Two upright rods guide the saddle that carries a torch head up and down; design the rod. It stands between two 12 mm steel plates whose facing surfaces are 286 mm apart. Each plate has a 9 mm clearance hole on the rod's axis, countersunk from outside in the lower one. On each rod run two linear ball bushes of 20 mm bore, their centres 97 mm apart. Over the saddle's 130 mm of travel the lower bush's centre moves from 34 to 164 mm above the lower plate. The head's overhang presses the two bushes in opposite directions with 500 N each, and someone leaning on the head adds 640 N to both, the same way. There is dust and scale about. We build 200 machines a year, so 400 rods.

Balls running on soft steel would dent it, so I start from bought hardened and ground 20 mm shafting and leave its surface alone. The only work is facing to 286 mm, and chamfering and tapping both ends. Sharp hardened edges could damage the bushes or knock out balls as they slide on, so each end has a chamfer of 1.5 mm x 45°, which still leaves a seat 17 mm across round the 9 mm hole.

Strength is ample. At worst one bush presses with 1140 N at mid-length and the other with 140 N the same way. That makes (1140 x 143 + 140 x 46) / 2 = 85 N m, and on a 20 mm rod that is 108 MPa.

The 9 mm holes suit M8 screws, so each end has an M8 thread 16 mm deep in the softer core. A 25 mm screw through a 12 mm plate uses 13 mm of it. The square end faces seat on the plates and set the rod upright, with no shoulder or collar in the bushes' way.

CAD program (FreeCAD, mm):

```python
"""Guide rod."""

import FreeCAD as App
import Part
from FreeCAD import Vector

DECK_Z = 175
COLUMN_TOP = 485
BASE_T = 12
FOOT_T = 12
FOOT_Z = DECK_Z + BASE_T
COLUMN_Z = FOOT_Z + FOOT_T
ROD_D = 20
PITCH = {3: 0.5, 4: 0.7, 5: 0.8, 6: 1, 8: 1.25, 10: 1.5, 12: 1.75, 16: 2}
PZ = Vector(0, 0, 1)
NZ = Vector(0, 0, -1)


def drill(part, d, depth, along, point):
    return part.cut(Part.makeCylinder(d / 2, depth, point, along))


def tap(part, size, depth, along, point):
    """A blind thread, drilled three pitches deeper."""
    part = drill(part, size, depth, along, point)
    return drill(part, round(size - PITCH[size] + 0.01, 1), depth + 3 * PITCH[size], along, point)


length = COLUMN_TOP - COLUMN_Z
rod = Part.makeCylinder(ROD_D / 2, length)
# the chamfers lead the ball bushes on
rod = rod.makeChamfer(1.5, [e for e in rod.Edges if isinstance(e.Curve, Part.Circle)])
rod = tap(rod, 8, 16, PZ, Vector(0, 0, 0))
rod = tap(rod, 8, 16, NZ, Vector(0, 0, length))

result = rod
Part.show(result)
```
